The last gear of a robot vacuum's brush drive turns the brush at about 1,200 rpm with up to 0.12 N m, and the brush must draw off its end without tools. Measured from the gearbox's mounting face, positive toward its lid, it runs in an 8 × 12 × 3.5 mm ball bearing at −1.1 to 2.4 mm and in a 4.2 mm hole through the lid at 11 to 13 mm; a nylon pinion (module 0.7, 20 teeth, shift +0.3, 2.2 to 7 mm) drives it from 18.2 mm away, and a wheel of 15.4 mm tip radius turns on that pinion's axis at 7 to 10.4 mm. The brush's end face is at −2.5 mm, and 60,000 gears are needed a year.

Acetal runs well against the nylon pinion and on its own stem, and one moulding combines gear, shaft and coupling. At 18.2 mm the pinion needs a 32-tooth wheel. It is 3.6 mm wide, and at 0.12/0.0112 = 10.7 N its teeth see about 13 MPa.

The journal is 8.04 mm for a press fit in the bearing, against a 9.4 mm collar. Toward the brush follows a 6 mm square, 7.8 mm long with slight draft, so the brush slides off. Its torsional stress is about 3 MPa.

The neighbouring wheel comes within 2.8 mm of this axis, so the stem toward the lid is at most 5.2 mm across there. It steps down to 4 mm for the lid's hole. Cores from both ends keep the walls thin and leave a 1.6 mm web between them, which shuts the shaft against dust.

CAD program (FreeCAD, mm):

```python
"""Roller gear. Runs in a sealed ball bearing; its square end drives the roller."""

import FreeCAD as App
import Part
from FreeCAD import Vector
from math import acos, cos, degrees, pi, radians, sin, sqrt, tan

WALL = 2.0
RIB_DRAFT = 0.6
TIGHT = 0.04
GRIP = 2.2
SQUARE = 6
BRUSH_TRAIN = ((0.6, 12, 50), (0.7, 20, 32))  # 6.67 to 1, greased
BRUSH_CASE_H = 11
ROLLER_BEARING = (12, 8, 3.5)
ROLLER_BEARING_Z = -1.1


def polar(r, angle, about=(0, 0), z=0):
    return Vector(about[0] + r * cos(radians(angle)), about[1] + r * sin(radians(angle)), z)


def rounded_square(size, r, z):
    reach = (size / 2 - r) * sqrt(2)
    edges = []
    for a in (0, 90, 180, 270):
        corner, following = polar(reach, a + 45), polar(reach, a + 135)
        start, middle, end = [polar(r, a + turn, corner, z) for turn in (0, 45, 90)]
        edges += [Part.Arc(start, middle, end).toShape(), Part.makeLine(end, polar(r, a + 90, following, z))]
    return Part.Wire(edges)


def teeth(module, count, pinion):
    """Involute gear, 20 degrees. A pinion is shifted +0.3 and has a tooth toward -x; a wheel -0.3, with a gap toward +x."""
    shift, pitch_r, involute = 0.3 if pinion else -0.3, module * count / 2, lambda a: tan(a) - a
    base, root, tip = pitch_r * cos(radians(20)), pitch_r + module * (shift - 1.25), pitch_r + module * (shift + 0.95)
    thick = module * (pi / 2 + 2 * shift * tan(radians(20)) - 0.09)  # 0.18 module of backlash in each pair
    half = lambda r: degrees(thick / (2 * pitch_r) + involute(radians(20)) - involute(acos(min(base / r, 1))))
    flank, first, pitch = (root, (root + 1.3 * tip) / 2.3, tip), 180 if pinion else 180 / count, 360 / count
    edges = []
    for middle in (first + k * pitch for k in range(count)):
        up, down = [polar(r, middle - half(r)) for r in flank], [polar(r, middle + half(r)) for r in flank[::-1]]
        edges += [
            Part.Arc(*up).toShape(),
            Part.makeLine(up[2], down[0]),
            Part.Arc(*down).toShape(),
            Part.makeLine(down[2], polar(root, middle + pitch - half(root))),
        ]
    return Part.Face(Part.Wire(edges))


def turned(section):
    """Revolves a section of (radius, height) about the z axis."""
    points = [Vector(x, 0, z) for x, z in [*section, section[0]]]
    return Part.Face(Part.makePolygon(points)).revolve(Vector(0, 0, 0), Vector(0, 0, 1), 360)


def lean(length):
    return length * tan(radians(RIB_DRAFT))


r, shoulder = (ROLLER_BEARING[1] + TIGHT) / 2, ROLLER_BEARING_Z + ROLLER_BEARING[2]

wheel = teeth(BRUSH_TRAIN[1][0], BRUSH_TRAIN[1][2], False).extrude(Vector(0, 0, 3.6))
wheel.translate(Vector(0, 0, 2.6))
groove = Part.makeCylinder(17 / 2, 1.4, Vector(0, 0, 4.8)).cut(Part.makeCylinder(7 / 2, 1.4, Vector(0, 0, 4.8)))
wheel = wheel.cut(groove)

journal = turned([(0, -2.2), (r - 0.1, -2.2), (r, shoulder - GRIP), (r, shoulder), (4.7, shoulder), (4.7, 2.6), (0, 2.6)])
drive = Part.makeLoft(
    [rounded_square(SQUARE, 0.8, -2.2), rounded_square(SQUARE - 2 * lean(7.8), 0.8 - lean(7.8), -10)], True, True
)
pin = turned([(0, 4), (2.6, 4), (2.53, BRUSH_CASE_H - 0.2), (2, BRUSH_CASE_H - 0.2), (2, BRUSH_CASE_H + 1.7), (1.7, BRUSH_CASE_H + WALL), (0, BRUSH_CASE_H + WALL)])
gear = wheel.fuse(journal).fuse(drive).fuse(pin).removeSplitter()

top = BRUSH_CASE_H + WALL
gear = gear.cut(Part.makeCone(3 / 2, 3 / 2 - lean(13.4), 13.4, Vector(0, 0, -10)))
gear = gear.cut(Part.makeCone(1.8 / 2 - lean(top - 5), 1.8 / 2, top - 5, Vector(0, 0, 5)))

result = gear.removeSplitter()
Part.show(result)
```
